- The toolmaker spins the work spindle of a grinding fixture by hand with this arm, at up to 120 turns a minute.
- Datum: the spindle's rear end, on its axis; plus is rearward.
- Spindle: 25.96 mm tail from −10 to 0 mm, with a flat 7 mm long centred at −4.75 mm. A lock nut ends at −11 mm.
- Feed shaft inside the spindle: its 16 mm shoulder ends at −0.1 mm and must be kept in. Its 12 mm end passes out to a knob.
- Knob: 22 mm hub from +2.6 mm, 35 mm rim from +14.6 to +25.6 mm. Fingers need room round it.
- Grip: 13 mm in diameter, 48 mm long, with an M8 threaded end 11 mm long.
- Room: the chuck lies 75 mm below the axis. The fixture's base, which stands on it, ends at −36 mm.
- Load: an accidental shove of 10 N m against the locked spindle.
- Coolant mist, oily hands.
- 1,000 a year.

The grip sits 50 mm from the axis. That leaves 50 − 6.5 − 17.5 = 26 mm for fingers between grip and knob, and the arm's end passes 15 mm above the chuck.

But the grip passes only 75 − 50 − 6.5 = 18.5 mm above the chuck, 6.5 mm short of the 25 mm that keeps a finger from being crushed. A shorter arm would take that room from the knob, so the crank must turn beyond the chuck: the base's rear edge is to stand flush with the chuck's edge, which puts the arm 36 − 9.5 = 26.5 mm past it. The fixture's instructions must say so.

The hub does two jobs. A 26 mm bore, 9.5 mm deep, fits the spindle's tail. Its floor, 2.5 mm thick with a 12.5 mm hole, lets the feed shaft's thin end through and catches its 16 mm shoulder.

The 38 mm hub leaves a 6 mm wall for an M5 set screw, which bears on the spindle's flat. Whether that screw holds 10 N m is to be tested. The 12 mm thickness takes the whole of the grip's thread.

The arm itself is lightly loaded: 10 N m across the hub's bored section, with a section modulus of about 2,130 mm³, gives 5 MPa. So C45 flat bar, milled to outline and left unhardened, will do. It is blackened against rust.

The part in FreeCAD (millimetres):

```python
"""Crank. Its front face is at z = 0 and plus is rearward, so the spindle's rear end is at z = 9.5.

TAIL_END and CRANK_Z count from a point 77 mm ahead of the spindle's rear end.
"""

import math
import FreeCAD as App
import Part
from FreeCAD import Vector

EDGE = 0.5  # usual chamfer
TAIL_D = 26
TAIL_END = 77
STUB_HOLE = 12.5
CRANK_R = 50
CRANK_Z = 67.5
CRANK_T = 12
CRANK_HUB, CRANK_END, CRANK_M = 38, 20, 5
GRIP_M = 8


def polar(r, angle):
    return r * math.cos(math.radians(angle)), r * math.sin(math.radians(angle))


def crank_outline():
    slope = math.degrees(math.acos((CRANK_HUB - CRANK_END) / 2 / CRANK_R)) - 90
    hub, end = polar(CRANK_HUB / 2, slope), polar(CRANK_END / 2, slope)
    hub_right, hub_left = Vector(hub[0], hub[1], 0), Vector(-hub[0], hub[1], 0)
    end_right, end_left = Vector(end[0], end[1] - CRANK_R, 0), Vector(-end[0], end[1] - CRANK_R, 0)
    return Part.Face(Part.Wire([
        Part.Arc(hub_right, Vector(0, CRANK_HUB / 2, 0), hub_left).toShape(),
        Part.makeLine(hub_left, end_left),
        Part.Arc(end_left, Vector(0, -CRANK_R - CRANK_END / 2, 0), end_right).toShape(),
        Part.makeLine(end_right, hub_right),
    ]))


outline = crank_outline()
crank = outline.extrude(Vector(0, 0, CRANK_T))
crank = crank.makeChamfer(EDGE, [e for e in crank.Edges if e.BoundBox.ZLength < 0.01])
# its floor keeps the feed shaft in
crank = crank.cut(Part.makeCylinder(TAIL_D / 2, TAIL_END - CRANK_Z))
crank = crank.cut(Part.makeCylinder(STUB_HOLE / 2, CRANK_T))
crank = crank.cut(Part.makeCylinder(GRIP_M / 2, CRANK_T, Vector(0, -CRANK_R, 0)))
crank = crank.cut(Part.makeCylinder(
    CRANK_M / 2, CRANK_HUB, Vector(0, 0, (TAIL_END - CRANK_Z) / 2), Vector(0, 1, 0)))

result = crank
Part.show(result)
```
